A plain steel pivot pin, 20 mm in diameter, carries a vehicle's axle, which rocks on it by 2° with about 2000 N of load. This part keeps the pin from creeping out or turning in its hole. It lies flat on a 4.76 mm steel bulkhead that has two M4 threads, 18 mm above and below the pin's axis; the axle's own end thrust goes into shims and never reaches it. The pin must come out with it for service. 240 a year.

Only bush friction loads this piece: 2000 N × 0.15 × 10 mm = 3 N m, which two screws 36 mm apart hold with 83 N each. A flat plate is plenty.

It is cut by laser from 4.76 mm mild steel, a weldable match for the pin. The 20.1 mm hole slips over the pin's end, and a weld on the outer face makes the two one piece. Both are blackened afterwards, so that the seam is covered too.

The outline is a slot shape, 54 × 32 mm. It leaves 6 mm of steel round the pin at the sides and nearly 7 mm beyond each 4.5 mm screw hole. Between the pin and an M4 cap head there remain 4.5 mm for the weld. With the two screws out, the flange serves as the grip by which the pin is drawn.

The part in CadQuery (millimetres):

```python
"""Pin flange. The origin is on the pin's axis, x points up, and z = 0 lies on the bulkhead."""

import cadquery as cq

PLATE = 4.76
CLEAR = {2.5: 2.9, 3: 3.4, 4: 4.5, 5: 5.5, 6: 6.6, 8: 9, 10: 11}  # clearance holes
PIVOT_D = 20
PIVOT_SCREW = 18


def make_pin_flange():
    return (
        cq.Workplane("XY")
        .slot2D(2 * PIVOT_SCREW + 18, 32)
        .extrude(PLATE)
        .faces(">Z")
        .workplane(origin=(0, 0, PLATE))
        .hole(PIVOT_D + 0.1)
        .pushPoints([(-PIVOT_SCREW, 0), (PIVOT_SCREW, 0)])
        .hole(CLEAR[4])
    )


result = make_pin_flange()
```
